This is the floor of a portable gas heater, used outdoors. Sizes are in mm: x from the middle, y forward, z up from the table.

- Two feet bear on its underside at z 13. Their screws come from above at (±80, 25) and (±80, 93).
- The gas valve's feet stand on it, screwed from below at (−104, 11), (−104, 21), (−57.5, 20) and (−57.5, 36). A tilt switch is screwed on at (30, 100).
- Side panels, inner faces at x ±126.8, have 3.4 holes at y −9.5 and 108, z 18.5.
- The front panel leans back 15°. Its inner face passes y 120, z 20, with 3.4 holes there at x ±50.
- The rear door hangs from it by two sheet eyes, 3.4 bore, 6 wide and 0.5 thick, at x ±120.5. Their axis is at y −12.6, z 13, and the door swings 95°.
- All screws are 2.9 tapping screws.
- The loaded heater weighs 26 N; lifting puts up to 50 N through the side panels.
- 60,000 a year.

The tray links the side panels, the front and the door, so it is one sheet with an upturned edge on each side: 0.6 mm DC01, stamped in a progressive die and powder coated against damp. The front rim is bent to the panel's 15°.

The side flanges rise 10 mm and put their outer faces on the panels. A 2.9 screw has a pitch of about 1.1 mm, more than the sheet's thickness. The six holes in the upright edges therefore get drawn collars, 0.7 high, which give 1.3 mm of thread. The nine floor holes are plain 3.4 clearance, since those screws bite in the neighbours.

The door needs no separate hinge. A slot of 6.6 x 2.5 near each rear corner leaves a bar 3.1 wide. Its diagonal, √(3.1² + 0.6²) = 3.16, turns inside the 3.4 eye. A raised field of 100 x 50, 1.5 high, stiffens the open middle of the floor.

The model, in CadQuery:

```python
"""Tray."""

from math import cos, radians, sin, sqrt, tan
import cadquery as cq

T = 0.5  # housing sheet
SIDE_T = 0.7
HALF = 127.5  # half the width
FLOOR, TOP = 13, 257  # underside of the tray, top of the cover
CLEAR = 3.4
COLLAR_HOLE, COLLAR_H = 2.3, 0.7  # collars drawn in thin sheet give the screws a whole turn of thread
DOOR_R, DOOR_Y, DOOR_Z = 175, 155, 55
KNUCKLE_X = 120.5
KNUCKLE_W = 6
EYE_R = 1.7
HINGE_BAR = 3.1
HINGE_HANG = 0.3
TRAY_T, TRAY_R, TRAY_FRONT, TRAY_END, TRAY_RIM, TRAY_RIM_HALF = 0.6, 0.6, 116, 10, 6, 112
TRAY_Z, TRAY_TOP = FLOOR + TRAY_T / 2, FLOOR + TRAY_T
HINGE_Z = TRAY_Z - HINGE_HANG
HINGE_Y = DOOR_Y - sqrt((DOOR_R - T - EYE_R) ** 2 - (DOOR_Z - HINGE_Z) ** 2)
TRAY_SCREWS_Y, TRAY_SCREW_Z = (-9.5, 108), 18.5
TRAY_BEAD = (100, 50, 6, 1.5)  # top length, width, corner, height
TRAY_BEAD_Y = 66
FOOT_X = 80
FOOT_Y = 59
FOOT_SCREW_Y = 34
LEAN = 15
FRONT_TOP_Y = 57
WINDOW_Z = 165
RIM_SCREWS, RIM_TOP = [(s * 50, -150) for s in (-1, 1)], -145  # in the tray's front rim
KNOB_Y = 14
VALVE_X = -112.5
INLET_Y = 14
BRACKET_FOOT, LOCATOR_FOOT = [(8.5, y) for y in (-3, 7)], [(55, INLET_Y + s * 8) for s in (-1, 1)]  # x, y
TILT_AT = (30, 100)


def front_y(z):
    return FRONT_TOP_Y + (TOP - z) * tan(radians(LEAN))


FRONT = cq.Plane((0, front_y(WINDOW_Z), WINDOW_Z), (-1, 0, 0), (0, cos(radians(LEAN)), sin(radians(LEAN))))

FOOT_SCREWS = [(a * FOOT_X, FOOT_Y + b * FOOT_SCREW_Y) for a in (-1, 1) for b in (-1, 1)]
UNDER_TRAY = [(VALVE_X + x, KNOB_Y + y) for x, y in BRACKET_FOOT + LOCATOR_FOOT] + [TILT_AT]

end, z, rear, behind = HALF - SIDE_T - TRAY_T / 2, TRAY_Z, HINGE_Y - HINGE_BAR / 2, -T - TRAY_T / 2
rim = FRONT.toWorldCoords((0, RIM_TOP, behind))
length, width, corner, rise = TRAY_BEAD
h = TRAY_T / 2

# floor with its two upturned ends
tray = (
    cq.Workplane("XZ", origin=(0, rear, 0))
    .polyline([
        (-end - h, FLOOR + TRAY_END), (-end - h, FLOOR), (end + h, FLOOR), (end + h, FLOOR + TRAY_END),
        (end - h, FLOOR + TRAY_END), (end - h, TRAY_TOP), (-end + h, TRAY_TOP), (-end + h, FLOOR + TRAY_END),
    ])
    .close()
    .extrude(rear - TRAY_FRONT)
    .edges("|Y").edges(">>Z[1]").fillet(TRAY_R)
    .edges("|Y").edges("<Z").fillet(TRAY_R + TRAY_T)
)

# relief for the rear rim
tray = tray.cut(cq.Workplane("XY", origin=(0, rear, z)).box(2 * TRAY_RIM_HALF + 3, 10, 2))

# rear rim and leaning front rim
c, s = cos(radians(LEAN)), sin(radians(LEAN))
bend_y = rim.y + (rim.z - z) * tan(radians(LEAN))
miter = h * (1 + s) / c
rims = (
    cq.Workplane("YZ", origin=(-TRAY_RIM_HALF, 0, 0))
    .polyline([
        (rear + 3 - h, FLOOR + TRAY_RIM), (rear + 3 - h, FLOOR),
        (bend_y + miter, FLOOR), (rim.y + h * c, rim.z + h * s),
        (rim.y - h * c, rim.z - h * s), (bend_y - miter, TRAY_TOP),
        (rear + 3 + h, TRAY_TOP), (rear + 3 + h, FLOOR + TRAY_RIM),
    ])
    .close()
    .extrude(2 * TRAY_RIM_HALF)
    .edges("|X").edges(">>Z[1]").fillet(TRAY_R)
    .edges("|X").edges("<Z").fillet(TRAY_R + TRAY_T)
)
tray = tray.union(rims)

# stiffening emboss
bead = cq.Sketch().rect(length + 2 * rise, width + 2 * rise).vertices().fillet(corner + rise)
emboss = cq.Workplane("XY", origin=(0, TRAY_BEAD_Y, 0)).placeSketch(bead).extrude(rise, taper=45)
tray = tray.union(emboss.translate((0, 0, TRAY_TOP))).cut(emboss.translate((0, 0, FLOOR)))

# each slot leaves a hinge bar
tray = tray.cut(
    cq.Workplane("XY", origin=(0, rear + HINGE_BAR, z))
    .pushPoints([(-KNUCKLE_X, 0), (KNUCKLE_X, 0)])
    .box(KNUCKLE_W + 0.6, 2.5, 2, centered=(True, False, True))
)

tray = tray.cut(
    cq.Workplane("XY").pushPoints(FOOT_SCREWS + UNDER_TRAY).circle(CLEAR / 2).extrude(2 * FLOOR)
)

# screw holes with an extruded collar, in the ends
for side in (-1, 1):
    screws = [(y, TRAY_SCREW_Z) for y in TRAY_SCREWS_Y]
    collars = (
        cq.Workplane("YZ", origin=(side * end, 0, 0))
        .pushPoints(screws)
        .circle((COLLAR_HOLE + TRAY_T) / 2)
        .extrude(-side * (TRAY_T / 2 + COLLAR_H))
    )
    holes = (
        cq.Workplane("YZ", origin=(side * HALF, 0, 0))
        .pushPoints(screws)
        .circle(COLLAR_HOLE / 2)
        .extrude(-side * 5)
    )
    tray = tray.union(collars).cut(holes)

# and in the front rim
collars = (
    cq.Workplane(FRONT)
    .workplane(offset=behind)
    .pushPoints(RIM_SCREWS)
    .circle((COLLAR_HOLE + TRAY_T) / 2)
    .extrude(-(TRAY_T / 2 + COLLAR_H))
)
holes = cq.Workplane(FRONT).pushPoints(RIM_SCREWS).circle(COLLAR_HOLE / 2).extrude(-5)
tray = tray.union(collars).cut(holes)

result = tray
```
